Each upright of a welded machine stand ends in a plate that joins it to a levelling foot. Four uprights are tubes of 200 x 150 mm and one is 150 x 150 mm, all with 6 mm walls and welded on above; with x along the 200 mm side and the upright's axis as datum, the foot's head, 150 mm in x and 170 mm in y, is held from below by M8 screws at (±60, ±71) that reach 11 mm into the plate. The load is 12 kN and comes up near the axis, through a wedge 140 mm in x and 76 mm in y that shifts up to 19 mm each way along y, and 150 plates a year are needed.

The tube's load runs down its walls, but the foot pushes up near the axis, so this plate works in bending. Take the harshest case: half of 12 kN in each of the walls at y = ±72, and the wedge pressing on a line under the axis. That gives 6,000 x 72 = 432 N m, and over a section 212 mm wide and 23 mm thick it makes 23 MPa, a tenth of S235's yield.

The plate measures 212 x 170 mm. It stands 6 mm and 10 mm proud of the larger tube, which gives the weld bead a land, and it covers the foot's head.

The four M8 holes are blind, 14 mm deep. They lie right under the tube's front and back walls, so through holes would run into them.

The blank is laser cut from 25 mm plate. Welding pulls it out of flat, so the underside is faced to 23 mm and the threads are cut only in the welded stand.

The model, in CadQuery:

```python
"""Foot plate."""

import cadquery as cq

BLIND_THREAD = 14
FOOT_L = 170
FOOT_WALL = 28
WALL_Y = (FOOT_L - FOOT_WALL) / 2
HEAD_SCREWS = [(x, y) for x in (-60, 60) for y in (-WALL_Y, WALL_Y)]
PLATE_T = 23
SOLE_W = 212
SPRING_PLATE_R = 5

result = (
    cq.Workplane("XY")
    .box(SOLE_W, FOOT_L, PLATE_T, centered=(True, True, False))
    .edges("|Z")
    .fillet(SPRING_PLATE_R)
    .faces("<Z")
    .workplane(origin=(0, 0, 0))
    .pushPoints(HEAD_SCREWS)
    .hole(8, BLIND_THREAD)
)
```
